- Closes the right side and part of the roof of a drive box, 260 mm long and 172 mm high, that travels outdoors.
- Datum: y from the box's front, z from its underside, x inward from its right outer face.
- Front and rear walls are 8 mm thick; their right edges stand at x = 2 and their tops at z = 170, and the corner between them is rounded to 3 mm.
- M4 threads in the middle of each wall's thickness: in the right edge at z = 30 and 115, in the top at x = 22.
- The other half of the roof ends at x = 40.5, with a sealing strip under the joint.
- A service plate of 170 × 116 mm closes a hand opening, centred at y = 130, z = 86, on four M3 at 150 × 96 mm.
- A 12 mm blanking plug sits in the roof at x = 20, y = 220.
- No load but handling. Rain and sun. 40 a year.

A roof edge is where a box leaks, so side and roof are one sheet with the bend at the corner. The part is 2 mm aluminium 5052-H32, laser cut and folded once: a side of 260 × 172 mm and a roof strip 39.5 mm wide, which leaves a joint 1 mm wide.

The sheet only covers; the 8 mm walls carry the box. Six 4.5 mm holes meet their M4 threads, 4 mm from each end of the sheet.

The service opening is 134 × 80 mm with 8 mm corners. The plate laps it by 18 mm all round, and its screws stand 8 mm outside the opening. These screws are opened often, and 2 mm of aluminium would soon lose an M3 thread, so the four holes take press-in nuts. The roof strip also has the 12 mm plug hole.

CAD program (build123d, mm):

```python
"""Box side, drawn upside down: the origin is the middle of the box's upper right edge, x points outward, y to the box's front and z down."""

from build123d import *

SKIN = 2
BOX_RIGHT = 83
BOX_L = 260
BOX_H = 172
BOX_SEAM = 43
WALL_T = 8
CLEAR = {3: 3.4, 4: 4.5, 5: 5.5, 6: 6.6, 8: 9, 10: 11}
CLINCH_NUTS = {3: (4.2, 6.3, 1.5), 4: (5.4, 7.9, 2), 5: (6.4, 8.7, 2), 6: (8.75, 11, 4)}  # hole, body, height
X, Y, Z = Vector(1, 0, 0), Vector(0, 1, 0), Vector(0, 0, 1)
ON_BASE = (Align.CENTER, Align.CENTER, Align.MIN)
CUT = Mode.SUBTRACT


def at(origin, z=Z, x=None):
    """A place whose own z, and x if given, point these ways."""
    return Plane(origin=origin, z_dir=z, x_dir=x).location


def grid(xs, ys, zs):
    return [(x, y, z) for x in xs for y in ys for z in zs]


def both(size, middle=0):
    return (middle - size, middle + size)


def block(xs, ys, zs, mode=Mode.ADD):
    with Locations((sum(xs) / 2, sum(ys) / 2, sum(zs) / 2)):
        Box(abs(xs[1] - xs[0]), abs(ys[1] - ys[0]), abs(zs[1] - zs[0]), mode=mode)


def rounds(points, way, d, length, mode=Mode.ADD):
    with Locations(*[at(p, way) for p in points]):
        Cylinder(d / 2, length, align=ON_BASE, mode=mode)


def holes(points, way, d, depth):
    rounds(points, way, d, depth, CUT)


def prism(outline, plane, amount, mode=Mode.ADD):
    """Extrudes corners (u, v) or (u, v, radius) from a plane."""
    with BuildSketch(plane) as sketch:
        add(Face(Wire.make_polygon([corner[:2] for corner in outline])))
        for u, v, radius in (corner for corner in outline if len(corner) == 3):
            fillet(sketch.vertices().sort_by_distance((u, v, 0))[0], radius)
    extrude(sketch.sketch, amount, dir=plane.z_dir, mode=mode)


def oblong(us, vs, radius=0):
    return [(u, v, radius) if radius else (u, v) for u, v in ((us[0], vs[0]), (us[1], vs[0]), (us[1], vs[1]), (us[0], vs[1]))]


def across(axis, start):
    """The plane across an axis; its u and v are the next two axes (X: y, z; Y: z, x; Z: x, y)."""
    normal, u = {"X": (X, Y), "Y": (Y, Z), "Z": (Z, X)}[axis]
    return Plane(origin=normal * start, x_dir=u, z_dir=normal)


def flange(edge, out, half, t, height, up=Z, wider=0):
    """A square bend of inside radius t and its leg. edge: the middle of the face that the leg stands off, at the outside of the leg."""
    along = out.cross(up)
    plane = Plane(origin=Vector(edge) - along * half, x_dir=out, z_dir=along)
    with BuildSketch(plane) as bend:
        with Locations((-2 * t, 2 * t)):
            Circle(2 * t)
            Circle(t, mode=CUT)
            Rectangle(2 * t, 2 * t, align=(Align.MIN, Align.MAX), mode=Mode.INTERSECT)
    extrude(bend.sketch, 2 * half, dir=along)
    prism(oblong((-t, 0), (2 * t, height)), plane.offset(-wider), 2 * (half + wider))


def angle(half, t, leg, height):
    """An angle along y: one leg lies on z = 0 toward -x, the other stands at x = 0."""
    block((-leg, -2 * t), both(half), (0, t))
    flange((0, 0, 0), X, half, t, height)


COVER_ZS, COVER_XS = (30, 140), (-95, BOX_SEAM - 12, (BOX_SEAM + BOX_RIGHT) / 2 - 2)
ROOF_PLUG_AT = (63, 220)
ROOF_PLUG_D = 12
HATCH_PLATE = (170, 116)  # service plate on the box's right side
SERVICE_SCREWS = grid(both(HATCH_PLATE[0] / 2 - 10), both(HATCH_PLATE[1] / 2 - 10), [0])
edge = BOX_RIGHT
side = 1
top_xs = COVER_XS[2:]
side_zs = (COVER_ZS[0], COVER_ZS[1] - 25)

with BuildPart() as cover:
    angle(BOX_L / 2, SKIN, abs(BOX_SEAM - edge) - 0.5, BOX_H)
    holes(grid([side * (x - edge) for x in top_xs], both(BOX_L / 2 - WALL_T / 2), [0]), Z, CLEAR[4], SKIN)
    holes(grid([0], both(BOX_L / 2 - WALL_T / 2), [BOX_H - z for z in side_zs]), -X, CLEAR[4], SKIN)
    if side > 0:
        holes([(0, u, BOX_H / 2 + v) for u, v, _ in SERVICE_SCREWS], -X, CLINCH_NUTS[3][0], SKIN)
        holes([(ROOF_PLUG_AT[0] - edge, BOX_L / 2 - ROOF_PLUG_AT[1], 0)], Z, ROOF_PLUG_D, SKIN)
        prism(oblong(both(HATCH_PLATE[0] / 2 - 18), both(HATCH_PLATE[1] / 2 - 18, BOX_H / 2), 8), across("X", -SKIN), SKIN, CUT)

result = cover.part
```
